Each leg of an outdoor folding chair ends in a square-cut aluminium tube, 25 mm outside with a 2 mm wall, and needs a foot that won't mark a floor or come off in wet sand. A side rail closes in on the leg from about 39 mm above the floor, so stay below 35 mm. If a 1,000 N sitter rocks onto two legs, one foot carries 500 N; we use 200,000 feet a year.

A soft cap that grips the outside of the tube covers the cut edge and needs no fastener. It is injection moulded in black TPE.

The tube's end presses on the sole with 500 N / 144.5 mm² = 3.5 MPa, and 3 mm of sole lies under it. The bore is 24.4 mm, 0.6 mm tight on the tube, and two beads standing 0.3 mm proud add grip against the pull of wet sand. A small countersink at the mouth starts the tube. Its 60-degree cone ends where it meets the bore, 1 mm below the mouth. A full cone would run on to a point 22.2 mm down, past the end of the 20 mm bore, and leave a pit 2.5 mm wide in the middle of the sole with only 0.8 mm under it; this way the sole is 3 mm thick there too.

The cap is 23 mm high, which gives 20 mm of hold and stays clear of the rail. It is widest, 29 mm, just above the rounded bottom edge, and narrows upward by 1 degree. The mould parts at that widest line, and the side wall stays close to 2 mm, so it cools evenly.

CAD program (CadQuery, mm):

```python
"""Foot cap."""

from math import radians, tan
import cadquery as cq

TUBE_D = 25
DRAFT = 1
SOLE = 3
CAP_H = 23
CAP_D = 29
CAP_EDGE_R = 3
GRIP = 0.6  # of the caps on the tube
CAP_RING_R = 0.3  # two beads in the cap's bore
CAP_RING_Z = (12, 18)
LEAD_IN = 0.6
TUBE_R = TUBE_D / 2

rim = CAP_D / 2 - (CAP_H - CAP_EDGE_R) * tan(radians(DRAFT))
cap = (
    cq.Workplane("XZ")
    .lineTo(CAP_D / 2 - CAP_EDGE_R, 0)
    .tangentArcPoint((CAP_D / 2, CAP_EDGE_R), relative=False)
    .lineTo(rim, CAP_H)
    .lineTo(TUBE_R - GRIP / 2 + LEAD_IN, CAP_H)
    .lineTo(TUBE_R - GRIP / 2, CAP_H - LEAD_IN / tan(radians(30)))  # the countersink ends at the bore
    .lineTo(TUBE_R - GRIP / 2, SOLE)
    .lineTo(0, SOLE)
    .close()
    .revolve(360, (0, 0, 0), (0, 1, 0))
)
beads = (
    cq.Workplane("XZ")
    .pushPoints([(TUBE_R - GRIP / 2, z) for z in CAP_RING_Z])
    .circle(CAP_RING_R)
    .revolve(360, (0, 0, 0), (0, 1, 0))
)

result = cap.union(beads)
```
